- Closes the front of a steel power supply case between base and cover, left of the fan's axis. Datum: x from the left side, y back from the outer face of the sheet before the fan, whose frame starts at y 1, z from the cover's outer face; case 40 high, sheets 1.0.
- Snap-in mains inlet: body 19.6 x 27.5, centre x 18, z 21, seat y 5. The cover closes below z 17.6, as far right as x 26.2.
- Fan centre x 61.8, z 20: takes its two left screws, 32 apart.
- Handle screw M3 at x 38, z 20, seat y -5.5; 33.5 N forward, its half of the 67 N pull on the handle's two screws.
- Lamp, 5 mm, at x 37.3, z 10.2.
- Latch strip passes at y 5-6, z 27-34.2, inner face x 1.8, and must be stopped after 4.6 mm of inward travel.
- M3 screws arrive through the base at x 36.8, y 10.5 and, in the left wall, y 11.5, z 21.5; through the cover at x 36.8, y 5.5.
- Base has an inward louvre, 6 x 3, at x 23, y 10.
- 50,000 a year.

Seven neighbours meet here, and one stamping in 1.0 mm galvanised DX51D can serve them all, from a progressive die.

The sheet steps back 5 mm at x 31 to the inlet's seat. The inlet's opening is 19.8 wide and open at the bottom, where the cover finishes it. Flanges run back inside base and cover with drawn M3 collars, and a slot in one drops over the base's louvre, which holds the inlet's end.

The latch passes through a window whose edge lies at x 6.4. That is 1.8 + 4.6, so the edge is the stop and needs no extra piece.

The handle's ear is folded out of the fan's throat, 11 mm wide. Its free leg ends 0.1 mm over the face, so a push on the handle is carried straight into the panel. A pull bends it: 33.5 x 4.9 / 1.83 = 90 MPa, which the sheet bears. But a pull at the grip's left end puts nearly all 67 N on this ear: 67 x 4.9 / 1.83 = 179 MPa, which soft sheet may not bear without a set. This needs a test.

The model, in CadQuery:

```python
"""Front panel."""

import cadquery as cq

W = 86.4
H = 40
T, R = 1.0, 1.0  # sheet; inside radius
BEND = T + R
RELIEF = 1.0
STEP_X, STEP_Y = 31, 5  # the panel steps back to the inlet
COLLAR_H, M3, PLAY = 1.1, 3, 0.3
BASE_SCREW, COVER_SCREW = (36.8, 10.5), (36.8, 5.5)
PANEL_SCREW = (11.5, 21.5)  # y, z in the left wall
CATCH = (23, 10)
CATCH_L = 6
CATCH_W = 3
SEAM_Z = 17.6
FAN_HOLES = 32
FAN_X = 61.8
FAN_Z = H / 2
THROAT_R = 20.3
LUG_R = 4.4
LUG_HOLE = 4.6
EAR_Y, EAR_W, EAR_LEFT, EAR_RIGHT = -5.5, 11, 32.8, 43.4
EAR_Z = (FAN_Z - EAR_W / 2, FAN_Z + EAR_W / 2)
HANDLE_X = 59.7
HANDLE_SPAN = 43.4
LAMP, LAMP_D = (37.3, 10.2), 5
INLET_X, INLET_Z = 18, 21
INLET_BODY = (19.6, 27.5, 17)
WINDOW_X, WINDOW_Z = 6.4, (26.5, 36)


def strap(plane, start, end, *corners, t=T, r=R):
    """A strip with square bends, drawn on the plane, between two offsets from it.

    The corners are those of its middle line; r is the inside radius.
    """
    lead = r + t / 2
    outline = cq.Workplane(plane).workplane(offset=start)
    # Up one side of the strip and back down the other
    for way in (corners, corners[::-1]):
        points = [cq.Vector(*corner) for corner in way]
        runs = [(b - a).normalized() for a, b in zip(points, points[1:])]
        sides = [cq.Vector(-run.y, run.x) * (t / 2) for run in runs]
        first, last = points[0] + sides[0], points[-1] + sides[-1]
        if way is corners:
            outline = outline.moveTo(first.x, first.y)
        else:
            outline = outline.lineTo(first.x, first.y)
        for i, knee in enumerate(points[1:-1]):
            into = knee - runs[i] * lead + sides[i]
            out = knee + runs[i + 1] * lead + sides[i + 1]
            outline = outline.lineTo(into.x, into.y).tangentArcPoint((out.x, out.y), relative=False)
        outline = outline.lineTo(last.x, last.y)
    return outline.close().extrude(end - start)


def across(y):
    """The x-z plane at the back of a sheet whose front is at y; it faces the front."""
    return cq.Workplane("XZ", origin=(0, y + T, 0))


def span(y, x0, x1, z0, z1, r=0):
    """A rectangle of sheet between its limits, with its front at y."""
    sheet = across(y).center((x0 + x1) / 2, (z0 + z1) / 2).rect(x1 - x0, z1 - z0).extrude(T)
    return sheet.edges("|Y").fillet(r) if r else sheet


face, step, low, high = T / 2, STEP_Y + T / 2, T + BEND, H - T - BEND
lug_x = FAN_X - FAN_HOLES / 2
lug_z = (FAN_Z - FAN_HOLES / 2, FAN_Z + FAN_HOLES / 2)
lugs = [(lug_x, z) for z in lug_z]
tab = (STEP_X + BEND, lug_x - LUG_R - RELIEF)

# The front sheet round the fan's throat, with its lugs cut off level with the case's outer faces
seat = (
    span(0, STEP_X + BEND, lug_x, low, high)
    .cut(across(0).center(FAN_X, FAN_Z).circle(THROAT_R).extrude(T))
    .union(across(0).pushPoints(lugs).circle(LUG_R).extrude(T))
    .union(span(0, lug_x - LUG_R, lug_x + LUG_R, -T, lug_z[0]))
    .union(span(0, lug_x - LUG_R, lug_x + LUG_R, lug_z[1], H + T))
    .intersect(span(0, STEP_X + BEND, FAN_X, 0, H))
    .edges("|Y")
    .edges("<Z or >Z")
    .fillet(1.2)
    .cut(across(0).pushPoints(lugs).circle(LUG_HOLE / 2).extrude(T))
    .cut(span(0, EAR_RIGHT - BEND - T, W, EAR_Z[0] - RELIEF, EAR_Z[1] + RELIEF))
)

inlet_w, inlet_h = INLET_BODY[0] / 2 + 0.1, INLET_BODY[1] / 2 + 0.1
panel = (
    strap("XY", low, high, (INLET_X, step), (STEP_X + T / 2, step), (STEP_X + T / 2, face), (LAMP[0], face))
    .union(seat)
    .union(span(STEP_Y, T + BEND, INLET_X, SEAM_Z, high))
    .cut(span(STEP_Y, INLET_X - inlet_w, INLET_X + inlet_w, INLET_Z - inlet_h - H, INLET_Z + inlet_h, 0.4))
    .cut(span(STEP_Y, 0, WINDOW_X, *WINDOW_Z, 0.4))
    .cut(across(0).center(*LAMP).circle(LAMP_D / 2 + 0.05).extrude(T))
)

# Flanges that lie inside base and cover
under = H - 1.5 * T
panel = (
    panel.union(strap("YZ", *tab, (face, high - 1), (face, under), (BASE_SCREW[1] + 4.5, under)))
    .union(strap("YZ", *tab, (face, low + 1), (face, 1.5 * T), (COVER_SCREW[1] + 4.5, 1.5 * T)))
    .union(strap("YZ", T + BEND, STEP_X + T - BEND, (step, high - 0.5), (step, under), (CATCH[1] + 4, under)))
    .union(
        strap(
            "XY", SEAM_Z, WINDOW_Z[0] - RELIEF,
            (T + BEND + 1, step), (1.5 * T, step), (1.5 * T, PANEL_SCREW[0] + 4.5),
        )
    )
)
catch = (
    cq.Workplane("XY", origin=(*CATCH, H - 2 * T))
    .rect(CATCH_L + 2 * PLAY, CATCH_W + 2 * PLAY)
    .extrude(2 * T)
    .edges("|Z")
    .fillet(0.2)
)
panel = panel.cut(catch)

# The handle's ear is folded out of the fan's throat; its free leg ends just over the face.
out, back = EAR_RIGHT - T / 2, EAR_LEFT + T / 2
panel = panel.union(
    strap(
        "XY", *EAR_Z,
        (EAR_RIGHT - BEND - 1, face), (out, face), (out, EAR_Y + T / 2), (back, EAR_Y + T / 2), (back, -0.1),
    )
)

# Drawn collars, tapped M3
PANEL_COLLARS = [
    ((*BASE_SCREW, H - 2 * T), (0, 0, -1)),
    ((2 * T, *PANEL_SCREW), (1, 0, 0)),
    ((*COVER_SCREW, 2 * T), (0, 0, 1)),
    ((HANDLE_X - HANDLE_SPAN / 2, EAR_Y + T, FAN_Z), (0, 1, 0)),
]
for point, way in PANEL_COLLARS:
    place = cq.Plane(origin=point, normal=way)
    panel = panel.union(cq.Workplane(place).circle((M3 + T) / 2).extrude(COLLAR_H))
    panel = panel.cut(cq.Workplane(place).circle(M3 / 2).extrude(T + COLLAR_H, both=True))

result = panel
```
